- What it does: seals a swinging steel vane in a round air chamber, and cushions it at each end of its swing.
- Vane: 6 mm thick, 36 mm long, reaching 25 mm from the shaft axis. Its hub is 20 mm in diameter and 36 mm long, joined to the vane by R3 fillets, with a 16 mm shaft land beyond each end.
- Chamber: 54 mm bore, 40 mm long, corners R2. The bore has a joint with a lead-in 0.16 mm deep, which the seal crosses.
- Stop walls: flat, 4 mm from the vane's mid-plane at the end of the swing. Air enters through them near the middle of the vane's face.
- A fixed rubber seal rubs on the hub and must slide past its ends during assembly.
- Duty: 1.0 MPa from either side, 900 degrees a second, 0.082 J per stop, dry air, 5 to 60 °C, greased once.
- Quantity: 20,000 a year.

Nitrile is moulded straight onto the finished shaft and bonded there, so no air passes between rubber and steel.

A single lip, 2 mm thick, runs round the vane's edge. It is 2.4 mm high in a 2 mm gap, a squeeze of 17 percent. Its 0.4 mm of squeeze also fills the 0.16 mm lead-in at the joint. Bevels of 0.7 mm leave a sealing band 0.6 mm wide and let the lip leave the mould without an undercut. The outer corners are R2.4, to follow the chamber's R2.

On each face a border, 1 mm thick, meets the stop wall at 4 mm. It covers 3.5 mm of the steel along the tip and the ends, and stays 0.5 mm off the bore and end walls. The middle stays bare, where the air comes in.

A ring on each end of the hub seals against the end wall. Its 0.4 mm chamfer leads it past the fixed seal.

The model, in CadQuery:

```python
"""Vane seal. Bonded round the vane's edge: a bumper on each face, one lip between them, and a ring at each end of the hub."""

from math import sqrt
import cadquery as cq

BORE_D, CHAMBER_L, HUB_D = 54, 40, 20
CHAMBER_R = 2  # between bore and end wall; the seals' matching corners ramp them into the bore
LAND_D = 16
VANE_T, VANE_ROOT_R = 6, 3
SEAL_ROOM, SQUEEZE = 2, 0.4  # from metal to wall
LIP_T = 2
LIP_BEVEL = 0.7
BUMPER_T, BUMPER_W, BUMPER_GAP = 1, 3.5, 0.5
VANE_TIP = BORE_D / 2 - SEAL_ROOM
VANE_L = CHAMBER_L - 2 * SEAL_ROOM
VANE_ROOT = sqrt((HUB_D / 2 + VANE_ROOT_R) ** 2 - (VANE_T / 2 + VANE_ROOT_R) ** 2)
STOP_X = VANE_T / 2 + BUMPER_T

ON_HUB = (True, False, True)  # centred in x and z, reaching out along y

vane = (
    cq.Workplane("XY")
    .cylinder(VANE_L, HUB_D / 2)
    .union(cq.Workplane("XY").box(VANE_T, VANE_TIP, VANE_L, centered=ON_HUB))
    .edges("|Z")
    .filter(lambda e: 1 < e.Center().y < HUB_D / 2)
    .fillet(VANE_ROOT_R)
)

end = CHAMBER_L / 2 + SQUEEZE
# The ring's chamfer leads it past the fixed seal, and is pressed flat by the end wall
hub_ring = (
    cq.Workplane("XY", origin=(0, 0, VANE_L / 2))
    .circle(HUB_D / 2)
    .extrude(end - VANE_L / 2)
    .faces(">Z")
    .edges()
    .chamfer(SQUEEZE)
)
lip = (
    cq.Workplane("XY")
    .box(LIP_T, BORE_D / 2 + SQUEEZE, 2 * end, centered=ON_HUB)
    .edges("|X and >Y")
    .fillet(CHAMBER_R + SQUEEZE)
    .faces("|X")
    .edges("not <Y")
    .chamfer(LIP_BEVEL)
)
bumpers = (
    cq.Workplane("XY")
    .box(VANE_T, BORE_D, 2 * end, centered=ON_HUB)
    .union(
        cq.Workplane("XY", origin=(0, VANE_ROOT + BUMPER_GAP, 0))
        .box(2 * STOP_X, BORE_D, 2 * end, centered=ON_HUB)
    )
)
seal = (
    cq.Workplane("XY")
    .cylinder(CHAMBER_L - 2 * BUMPER_GAP, BORE_D / 2 - BUMPER_GAP)
    .edges("%CIRCLE")
    .fillet(CHAMBER_R - BUMPER_GAP)
    .intersect(bumpers)
    .union(lip)
    .union(hub_ring)
    .union(hub_ring.mirror("XY"))
    # The middle of the vane stays bare, and the steel's room is left free
    .cut(cq.Workplane("XY").box(HUB_D, 2 * (VANE_TIP - BUMPER_W), VANE_L - 2 * BUMPER_W))
    .cut(vane)
    .cut(cq.Workplane("XY").cylinder(2 * CHAMBER_L, LAND_D / 2))
)

result = seal
```
